Five joints in each prosthetic hand turn on a part like this, which makes 1,000 a year. Centred on the joint, a plastic fork has a slot 9.4 mm wide and cheeks at least 2.8 mm thick, both with 2.97 mm holes, and the moving link between them has a brass bush with a 3.1 mm bore; the tendon and the grip load the joint across its axis with up to 150 N. Hands get wet and sweaty, nothing may stick out at the sides of a finger, and a fitter must be able to draw the part out from one side to change a spring.

The holes set the diameter at 3 mm: a light press of 0.03 mm in the fork, and free in the bush. The narrowest fork is 9.4 + 2 × 2.8 = 15 mm wide, so a length of 15 mm uses both cheeks fully and ends flush. Each cheek then bears 75 N over 3 × 2.8 mm, or 9 MPa, which the plastic can take.

To draw it out from one side, one end has an M1.6 thread, 3 mm deep in a 4.5 mm hole, for a screw to pull on. The thread reaches just past the edge of the slot. The section left there is 5.1 mm², and the shear is 75 / 5.1 = 15 MPa. The other end has a 0.3 mm chamfer to enter the holes.

Plastic relaxes, and a press of 0.03 mm alone may in time let the pin creep out of the fork. So the threaded end has a straight knurl 2.5 mm long, raised to 3.1 mm, whose ridges bite 0.065 mm into the wall of the hole. That stays within the 2.8 mm cheek, and comes out on the side from which the pin is drawn.

Stainless 303 resists sweat, though less well than 304, and drills and taps well at this size. The whole pin is turned from bar, and knurled before it is drilled, as rolling would squeeze the 0.7 mm wall round the thread.

The model, in CadQuery:

```python
"""Digit pin."""

import cadquery as cq

LEAD_IN = 0.3
PIN_D = 3
PITCH = {1.6: 0.35, 2.5: 0.45, 3: 0.5, 4: 0.7}
DIGIT_PIN_L = 15
PULL_THREAD, PULL_THREAD_L, PULL_HOLE_L = 1.6, 3, 4.5  # a screw in the pin's top end pulls it out
PIN_KNURL_D, PIN_KNURL_L, PIN_KNURL_RIDGES = 3.1, 2.5, 24  # holds the top end in the fork's cheek

length = DIGIT_PIN_L

top = length / 2
pin = cq.Workplane("XY").circle(PIN_D / 2).extrude(length / 2, both=True).faces("<Z").edges().chamfer(LEAD_IN)

ridge = PIN_KNURL_D - PIN_D  # half of its height is sunk in the pin
ridges = (
    cq.Sketch()
    .parray(PIN_KNURL_D / 2, 0, 360, PIN_KNURL_RIDGES)
    .polygon([(0, 0), (-ridge, ridge), (-ridge, -ridge), (0, 0)])
)
knurl = cq.Workplane("XY", origin=(0, 0, top - PIN_KNURL_L)).placeSketch(ridges).extrude(PIN_KNURL_L)

result = (
    pin.union(knurl)
    .faces(">Z")
    .workplane(origin=(0, 0, top))
    .cboreHole(PULL_THREAD - PITCH[PULL_THREAD], PULL_THREAD, PULL_THREAD_L, PULL_HOLE_L)
)
```
